- Last gear and output shaft of a steering servo, ±90°. Heights (mm) from the servo's underside.
- Saver: 40-tooth spline, Ø6.35/5.95, 1° taper, 30.9 to 35.4; 2.6 thread-forming screw.
- Driving pinion: PBT, 9 teeth, module 0.5, 27°, Ø5.74 tips, centres 7.6, 24.35 to 28.35; ratio 21 : 9.
- Lower bearing: fixed Ø3.6 boss up to 26.55, thrust faces at 24.55.
- Upper bearing: Ø6.5 hole, 29.6 to 30.9, in a flat ceiling.
- Walls allow Ø11.6.
- Stop blocks hang from the ceiling to 28.45, outside radius 3.6. They must stop it at ±95°, their faces set for a part 3.2 wide opposite the pinion.
- Sensor shaft: 1.0 over flats, 26.4 to 27.6. Turn it without play and with hardly any thrust.
- 6 V stall: 0.31 N m, 58 N on the teeth, 21 N sideways at 33.4.
- 200,000 a year.

Wheel, shaft, spline, stop and sensor drive share one axis, and a single moulding keeps them in line. Glass-filled nylon bears 110 MPa when moist and runs on PBT as an unlike partner. The wheel is 11.3 mm across and 3.7 mm wide, with an estimated 69 MPa at its roots. In the spline, 0.31 N m gives about 8 MPa of shear round the 2.2 mm screw hole.

A 3.68 mm bore runs on the boss, inside the wheel where the tooth load acts. Above, a 6.4 mm journal turns in the ceiling, and a 7 mm collar takes upward thrust.

The lug is 3.2 mm wide and fills teeth opposite the pinion, which never mesh within ±90°.

Two jaws, 3.2 mm long, hang in the bore 0.9 mm apart. The 1.0 mm flats spread them, so they turn the sensor without play and still let its shaft slide.

CAD program (CadQuery, mm):

```python
"""Output gear. Here z = 0 is the wheel's underside, 24.6 mm above the servo's; the driving pinion lies toward -x."""

import math
import cadquery as cq

WIDTH = 13.6
DRAFT = 0.6
HIGH_DECK = 30.6
RING_H = 0.3
SPLINE_D, SPLINE_ROOT_D, SPLINE_TEETH, SPLINE_TIP, SPLINE_DRAFT = 6.35, 5.95, 40, 35.4, 1  # mates with the truck's servo saver
ARM_HOLE_D = 2.2  # for the saver's 2.6 mm thread-forming screw
ARM_HOLE_DEPTH = 4.5
MODULE, PRESSURE, PINION_TEETH, WHEEL_TEETH = 0.5, 27, 9, 21  # 58 N, 63 and 69 MPa
CENTRES, PINION_SHIFT, PINION_TIP, WHEEL_TIP, STAGE_BACKLASH = 7.6, 0.35, 5.74, 11.3, 0.05
BACKLASH = 0.015  # off the teeth of each pinion; its wheel gives the rest of the stage's backlash, most where it is of nylon and swells
BOSS_PLAY = 0.08
END_PLAY, WHEEL_GAP = 0.05, 0.3  # at each thrust face, and between wheels that overlap: half of the gap is left when they float together
DECK_T = 1
FIRST_Z = 18.3
FIRST_HUB_H = 1.75
SECOND_Z, SECOND_FACE = FIRST_Z + FIRST_HUB_H + WHEEL_GAP, 1.3
THIRD_Z, THIRD_FACE = SECOND_Z + SECOND_FACE + WHEEL_GAP, 2.4
OUTPUT_Z, OUTPUT_FACE = THIRD_Z + THIRD_FACE + WHEEL_GAP - END_PLAY, 3.7
COLLAR_D, JOURNAL_D = 7, 6.4
LUG_W = 3.2
STOP_GAP = 0.15
JAW_W, JAW_T, JAW_L = 1.3, 0.8, 3.2  # two spring jaws in the output gear turn the potentiometer without play
JAW_BEND = 0.05
OUTPUT_GATE_R = 3.75
GATE_POCKET_D = 1.3
GATE_POCKET_H = 0.12
BEARING_LEAD_IN = 0.2
HIGH_CEILING = HIGH_DECK - DECK_T
BOSS_D = 3.6
BOSS_TOP = 26.55
POT_FLATS = 1


def lean(height, angle=DRAFT):
    """How far a drafted wall leans over that height."""
    return height * math.tan(math.radians(angle))


def polar(radius, angle, z=0):
    return cq.Vector(radius * math.cos(angle), radius * math.sin(angle), z)


def involute(angle):
    return math.tan(angle) - angle


def involute_gear(teeth, shift, thinning, tip, mating_tip, turn):
    """A spur gear's outline with fully round roots below the mating tips' reach; one tooth points at the angle turn."""
    pressure, pitch = math.radians(PRESSURE), 2 * math.pi / teeth
    base = MODULE * teeth / 2 * math.cos(pressure)
    foot = CENTRES - mating_tip / 2

    def half_tooth(r):
        thickness = math.pi / 2 + 2 * shift * math.tan(pressure) - thinning / MODULE
        return thickness / teeth + involute(pressure) - involute(math.acos(base / r))

    flank = [foot + (tip / 2 - foot) * (k / 4) ** 1.5 for k in range(5)]
    edges = []
    for middle in (math.radians(turn) + k * pitch for k in range(teeth)):
        left, right = ([polar(r, middle + side * half_tooth(r)) for r in flank] for side in (-1, 1))
        root_from, root_to = middle + half_tooth(foot), middle + pitch - half_tooth(foot)
        edges += [
            cq.Edge.makeSpline(left),
            cq.Edge.makeThreePointArc(left[-1], polar(tip / 2, middle), right[-1]),
            cq.Edge.makeSpline(right[::-1]),
            cq.Edge.makeTangentArc(right[0], polar(-1, root_from - math.acos(base / foot)), polar(foot, root_to)),
        ]
    return cq.Wire.assembleEdges(edges)


def wheel(toward):
    """The stage's wheel, with a tooth pointing at its pinion; its shift takes up what the centres leave."""
    pressure, teeth = math.radians(PRESSURE), PINION_TEETH + WHEEL_TEETH
    working = math.acos(MODULE * teeth / 2 * math.cos(pressure) / CENTRES)
    shift = (involute(working) - involute(pressure)) * teeth / 2 / math.tan(pressure) - PINION_SHIFT
    return involute_gear(WHEEL_TEETH, shift, STAGE_BACKLASH - BACKLASH, WHEEL_TIP, PINION_TIP, toward)


def gate_ring(radius, first, apart):
    """Three gates under a gear; their flows meet halfway between them."""
    return [polar(radius, math.radians(first + k * apart)) for k in (-1, 0, 1)]


OUTPUT_GATES = gate_ring(OUTPUT_GATE_R, 180, 8 * 360 / WHEEL_TEETH)


def gate_pockets(gates):
    pocket = cq.Solid.makeCone(GATE_POCKET_D / 2, GATE_POCKET_D / 2 - GATE_POCKET_H, GATE_POCKET_H)
    return cq.Workplane("XY").pushPoints(gates).eachpoint(lambda loc: pocket.moved(loc))


collar, journal, tip = HIGH_CEILING - END_PLAY - OUTPUT_Z, HIGH_DECK + RING_H - OUTPUT_Z, SPLINE_TIP - OUTPUT_Z
jaw_tips = BOSS_TOP + STOP_GAP - OUTPUT_Z
step = 2 * math.pi / SPLINE_TEETH
tooth = ((SPLINE_ROOT_D, -0.4), (SPLINE_D, -0.1), (SPLINE_D, 0.1), (SPLINE_ROOT_D, 0.4))
sections = [
    cq.Wire.makePolygon(
        [polar(d / 2 - lean(z - journal, SPLINE_DRAFT), (k + part) * step, z) for k in range(SPLINE_TEETH) for d, part in tooth],
        close=True,
    )
    for z in (journal, tip)
]
# the rounded tip leads the saver on
blank = cq.Workplane("XY").circle(JOURNAL_D / 2).extrude(tip).faces(">Z").edges().fillet(0.6)
gear = cq.Workplane(obj=cq.Solid.makeLoft(sections, True)).intersect(blank)

# Journal, thrust collar, wheel, and the stop lug, which fills teeth that never come into mesh
lug = (
    cq.Workplane("XY")
    .circle(WHEEL_TIP / 2)
    .extrude(collar)
    .intersect(cq.Workplane("XY").box(WIDTH, LUG_W, collar, centered=(False, True, False)))
)
gear = (
    gear.union(cq.Workplane("XY").circle(JOURNAL_D / 2).extrude(journal))
    .union(cq.Workplane("XY").circle(COLLAR_D / 2).extrude(collar))
    .union(cq.Workplane("XY").add(wheel(180)).toPending().extrude(OUTPUT_FACE))
    .union(lug)
)

# Underneath: the bore that runs on the deck's boss, and the jaws that hang from its roof
bore_r, roof = (BOSS_D + BOSS_PLAY) / 2, jaw_tips + JAW_L
jaws = (
    cq.Workplane("XY", origin=(0, 0, jaw_tips))
    .rarray(1, POT_FLATS - 2 * JAW_BEND + JAW_T, 1, 2)
    .rect(JAW_W, JAW_T)
    .extrude(JAW_L)
    .edges("|Z")
    .fillet(JAW_T / 4)
)
bore = (
    cq.Workplane("XZ")
    .polyline([(0, 0), (bore_r + lean(BEARING_LEAD_IN, 30), 0), (bore_r, BEARING_LEAD_IN), (bore_r, roof), (0, roof)])
    .close()
    .revolve(360, (0, 0), (0, 1))
    .cut(jaws)
)
gear = gear.cut(bore).cut(gate_pockets(OUTPUT_GATES))

top, down = cq.Vector(0, 0, tip), cq.Vector(0, 0, -1)
arm_hole = cq.Solid.makeCone(ARM_HOLE_D / 2, ARM_HOLE_D / 2 - lean(ARM_HOLE_DEPTH), ARM_HOLE_DEPTH, top, down)
arm_lead_in = cq.Solid.makeCone(ARM_HOLE_D / 2 + 0.1, ARM_HOLE_D / 2 - 0.1, 0.2, top, down)
result = gear.cut(cq.Workplane(obj=arm_hole)).cut(cq.Workplane(obj=arm_lead_in))
```
